Two upright plates form the sides of a mining rig's rear frame, and the axle passes beneath them.

Datum: x forward from the axle, z up from the floor, y from the centreline. Inner face at y = 400.
- Front: a cross wall ends at x = 1,400; join it from z = 380 to 1,120.
- Below: a guard plate lies against z = 380, from x = 400 to 1,340.
- Top: a shelf rests at z = 1,360, from x = −1,090 to 760.
- Rear: a deck with its underside at z = 924.6 runs back from x = −1,090. A tail plate butts on at x = −1,450, from z = 480 to 924.6.
- The axle tube, 190 mm across at z = 565, rocks about a lengthwise axis at z = 910. The plate must stop it at 10°.
- A jack on the outer face pushes up with 165 kN at x = −1,000.
- 80 needed yearly.

One flat plate can meet these neighbours with its edges and faces, so I cut it whole from 38 mm S355 and weld it in. The same outline serves both sides.

The arch over the axle sets the strength. With the outer face at y = 438, the top of the tube reaches z = 733.5 there at 10° of rock. The arch's crown is cut at that height and is itself the stop. It is flat over about 330 mm at the crown and flares toward the foot, with corners of 60 and 80 mm radius to spread the stress.

Above the crown, 626 mm of plate remain. If the jack's whole 165 kN bends this section over 1.0 m, the stress is 165 kNm / (38.1 × 626² / 6) = 66 MPa.

The lower edge rises toward the tail to meet the next plate at z = 480. Where the deck's front edge meets the upright edge, a small relief 20 mm deep keeps the inside corner clear, so that the deck seats square.

CAD program (build123d, mm):

```python
"""Rear side plate, drawn lying flat: x runs forward from the axle, y is the height above the floor, and z runs through the thickness."""

import math
from build123d import *

T25 = 25.4
T38 = 38.1
WHEELBASE = 3560
BELLY = 380
WALL_BACK = 380
STEER_X = -WHEELBASE / 2
ROCK_STOP = 733.5
REAR_NOSE = -STEER_X - WALL_BACK
HOOD_X = (-1090, 760)
WING_Z = 1360
SPLICE_X = -1450
TAIL_Z = 950
TAIL_RISE = (480, 740)


def arc_wire(corners):
    """A closed wire from corners, each a point or an arc (start, middle, end)."""
    edges = []
    for here, after in zip(corners, corners[1:] + corners[:1]):
        if len(here) == 3:
            edges.append(Edge.make_three_point_arc(*here))
        if (after[0] - here[-1]).length > 1e-6:
            edges.append(Edge.make_line(here[-1], after[0]))
    return Wire(edges)


def corner(before, at, after, radius):
    """The arc that rounds the corner at a point of a path."""
    u, v = (before - at).normalized(), (after - at).normalized()
    half = math.radians(u.get_angle(v)) / 2
    return [at + u * radius / math.tan(half), at + (u + v).normalized() * (radius / math.sin(half) - radius), at + v * radius / math.tan(half)] if radius else [at]


def outline(*corners, r=0):
    """A polygon through corners (x, y) or (x, y, radius)."""
    at = [Vector(c[0], c[1]) for c in corners]
    return arc_wire([corner(at[k - 1], at[k], at[(k + 1) % len(at)], c[2] if len(c) > 2 else r) for k, c in enumerate(corners)])


def flat(outer, *cutouts):
    """The sketch of a plate: its outline less holes and windows, facing +Z."""
    face = Face(outer, [w for c in cutouts for w in (c if isinstance(c, list) else [c])])
    return face if face.normal_at().Z > 0 else -face


with BuildPart() as part:
    extrude(flat(outline((SPLICE_X, TAIL_RISE[0]), (-760, BELLY, 200), (-360, BELLY, 60), (-220, ROCK_STOP, 80), (220, ROCK_STOP, 80), (360, BELLY, 60), (REAR_NOSE, BELLY), (REAR_NOSE, 1120), (HOOD_X[1], 1120, 60),
                         (HOOD_X[1], WING_Z), (HOOD_X[0], WING_Z), (HOOD_X[0], TAIL_Z - T25 - 20, 10), (HOOD_X[0] - 30, TAIL_Z - T25 - 20, 10), (HOOD_X[0] - 30, TAIL_Z - T25), (SPLICE_X, TAIL_Z - T25))), T38)

result = part.part
```
